A rotary tray has a square rim made of four equal sides, and this part is one side. Measure from the tray's axis and from the underside of the arms.

- Outside of the square: 340 mm from the axis. The sides are welded to each other at the corners.
- An arm, 20 mm wide and 40 mm high, meets the middle of the inner face at 320 mm.
- Deck sheets lie on top at a height of 40 mm, with plug welds 330 mm from the axis.
- A sheet channel and two handle straps, each 25 mm high, are welded to the outer face near the top.
- Two 2 mm strips on edge are welded to the inner face, 116.5 and 223.5 mm to one side of the arm's centre.
- Load: no more than 400 N spread along the length, held at the middle by the arm.
- Washed and powder-coated after welding.
- 4,000 a year.

Taken as two free halves on the arm, each half carries 200 N at a mean distance of 170 mm, or 34 Nm. Tube of 40 x 20 x 1.5 mm on edge, in S235, sees 21 MPa. The same depth as the arm puts both under the deck at one level. The 20 mm width spans from the arm's end to the outside of the square, with the plug welds over its centre line.

Both ends are mitred at 45° on the saw. Four equal pieces then close the square with no open tube ends and no end caps. The long side is 680 mm.

A welded corner would trap liquid from washing, so there is a 5 mm drain in the underside, 280 mm from the middle.

The model, in build123d:

```python
"""Rim rail. Mitred side of the square frame; its inner face looks to +y.

The origin is the tube's centre, 330 mm from the tray's axis and 20 mm above the underside of the arms.
"""

from build123d import *

FRAME = 680
TUBE_W, TUBE_H, TUBE_WALL, TUBE_R = 20, 40, 1.5, 3
VENT_D, VENT_X = 5, 280  # drain in the underside of each tube
DOWN = (Align.CENTER, Align.CENTER, Align.MAX)


def tube_section():
    with BuildSketch() as section:
        RectangleRounded(TUBE_W, TUBE_H, TUBE_R)
        offset(amount=-TUBE_WALL, mode=Mode.SUBTRACT)
    return section.sketch


with BuildPart() as rail:
    with BuildSketch(Plane.YZ):
        add(tube_section())
    extrude(amount=FRAME / 2, both=True)
    with BuildSketch():
        Trapezoid(FRAME, TUBE_W, 45)
    extrude(amount=TUBE_H, both=True, mode=Mode.INTERSECT)
    with Locations((VENT_X, 0, 0)):
        Cylinder(VENT_D / 2, TUBE_H, align=DOWN, mode=Mode.SUBTRACT)

result = rail.part
```
